We need a spring that presses a fine-stranded core of 1 to 2.5 mm² against a brass pin tail, with at least 40 N on the largest. It carries no current. Distances run rearward from the chamber floor, heights outward from the tail's outer flat.

- Chamber: 9.9 mm wide, closed by a cover at 22.3 mm. Below height −4.6 its side walls close in at 45° each, to meet at −9.55.
- Tail: 6 mm wide at height 0, reaching down to −2, and passing right through to 24.3 mm.
- The core comes from behind, between heights −2 and −4.6, 2.6 mm wide. It is pressed outward against the tail at about 20 mm. When shut, the clamp must block this entry.
- To open, a cam 9.5 mm wide with its face at height 6.15 to 6.3, depending on play, moves from 9.9 to 17.7 mm. The plate carrying it lies at height 8.34. The gap for the core must reach 2.3 mm.

The plug sees damp air. Four per plug makes 800,000 a year.

One strip of stainless 301, 0.76 × 9.5 mm, does the whole job. It resists damp and suits stamping and forming at 800,000 a year. All bends have an inside radius of 3.05 mm, four thicknesses, to keep the hard strip from cracking.

The bearing leg lies on the tail's flat. A loop turns it back to a dip, where the cam rests, then a ramp and a knee. The cam presses the knee down by 1.9 to 2.1 mm. Measured from the loop, the knee lies at 13.2 mm and the clamping leg at 16.6, so the leg moves 2.4 to 2.6 mm.

That leg has a window 6.3 × 6.8 mm with 0.4 mm corners, which clears the 6 mm tail. The bearing leg narrows to 5.7 mm to pass through it too. Below the window the leg runs on 3 mm, to height −5, and covers the core's entry when shut. It tapers to 3.4 mm there.

The heights and distances above are those of the spring shut on the tail. Formed to that shape it would be too weak: at about 10 N/mm, a core 2.3 mm thick would get only 23 N of the 40 needed. So the loop is bent to 191.5°, not 198°, and the free clamping leg stands 1.9 mm higher. There the window's edge all but touches the bearing leg, so the leg can't stand higher still. With that preload I estimate 42 N on a 2.5 mm² core and 1,100 MPa when fully open, both still to be tested.

The part in OpenSCAD (millimetres):

```openscad
// Cage spring. Bearing leg, loop, back, ramp, knee and clamping leg with its window
// X runs forward, with the chamber floor at x = -6.5; Y is the height above the tail's outer flat
// Drawn free, as it is formed; the sizes below place it as it sits shut on the tail

$fn = 96;
eps = 0.01;

tail_t = 2;
strip_t = 0.76;
strip_w = 9.5;
bend_r = 3.05;
loop_x = -10.5;
preload_angle = 6.5;  // the loop is formed this much more open than it sits when shut
back_l = 4;
back_angle = 18;
ramp_l = 5.2;
ramp_angle = 20;
window_w = 6.3;
window_l = 6.8;
window_r = 0.4;
bar_l = 3;
bar_w = 3.4;
bar_r = 0.8;
tongue_w = 5.7;
tongue_x = -28.6;
tongue_l = 3.1;
window_y = -tail_t;  // the window's edge presses on the tail
loop_y = strip_t + bend_r;
mid_r = bend_r + strip_t / 2;
outer_r = bend_r + strip_t;

function turn(v, a) = [v.x * cos(a) - v.y * sin(a), v.x * sin(a) + v.y * cos(a)];

// Points on an arc about c, from angle a to angle b
function arc(c, r, a, b) =
    let (n = ceil(abs(b - a) * $fn / 360))
    [for (i = [0 : n]) let (t = a + (b - a) * i / n) c + r * [cos(t), sin(t)]];

loop = [loop_x, loop_y];
waist = loop + turn([-back_l, 2 * mid_r], back_angle);
knee = waist + turn([-ramp_l, -2 * mid_r], -ramp_angle);

// Points of the shut spring beyond its loop, moved to where they stand when it is free
function freed(points) = [for (p = points) loop + turn(p - loop, -preload_angle)];

// The same for solids
module freed() {
    translate(loop)
        rotate(-preload_angle)
            translate(-loop)
                children();
}

// Extrudes a profile drawn in (y, z) along the axis, from x on
module across(x, length) {
    translate([x, 0, 0])
        rotate([90, 0, 90])
            linear_extrude(length)
                children();
}

// The bent strip, seen from the side
module side() {
    leg_end = tongue_x + tongue_l;
    tip_y = window_y - bar_l - eps;
    polygon(concat(
        [[leg_end, 0]],
        arc(loop, outer_r, -90, 90 + back_angle - preload_angle),
        freed(concat(
            arc(waist, bend_r, 270 + back_angle, 270 - ramp_angle),
            arc(knee, outer_r, 90 - ramp_angle, 180),
            [[knee.x - outer_r, tip_y], [knee.x - bend_r, tip_y]],
            arc(knee, bend_r, 180, 90 - ramp_angle),
            arc(waist, outer_r, 270 - ramp_angle, 270 + back_angle)
        )),
        arc(loop, bend_r, 90 + back_angle - preload_angle, -90),
        [[leg_end, strip_t]]
    ));
}

// The strip's width, with the tapered end of the clamping leg
module outline() {
    taper = atan2(bar_l, (strip_w - bar_w) / 2);
    corner_z = bar_w / 2 - bar_r * tan(taper / 2);
    hull() {
        translate([window_y, -strip_w / 2])
            square([knee.y + outer_r - window_y + 1, strip_w]);
        for (z = [-corner_z, corner_z])
            translate([window_y - bar_l + bar_r, z])
                circle(bar_r);
    }
}

module window() {
    translate([window_y + window_l / 2, 0])
        offset(r = window_r)
            square([window_l - 2 * window_r, window_w - 2 * window_r], center = true);
}

// Loop and both legs flex. With the loop formed to 191.5 degrees, not the 198 of the shut spring:
// 42 N on a 2.5 mm2 core; 1100 MPa fully open, in spring temper that bears 1350
union() {
    // Clamping leg, whose tapered end shutters the wire entry while the terminal is shut
    difference() {
        intersection() {
            linear_extrude(strip_w + 2, center = true)
                side();
            freed()
                across(tongue_x, -tongue_x)
                    outline();
        }
        freed()
            across(knee.x - mid_r - strip_t, 2 * strip_t)
                window();
    }
    // Bearing leg, whose narrow end passes through the window
    translate([tongue_x, 0, -tongue_w / 2])
        cube([tongue_l + eps, strip_t, tongue_w]);
}
```
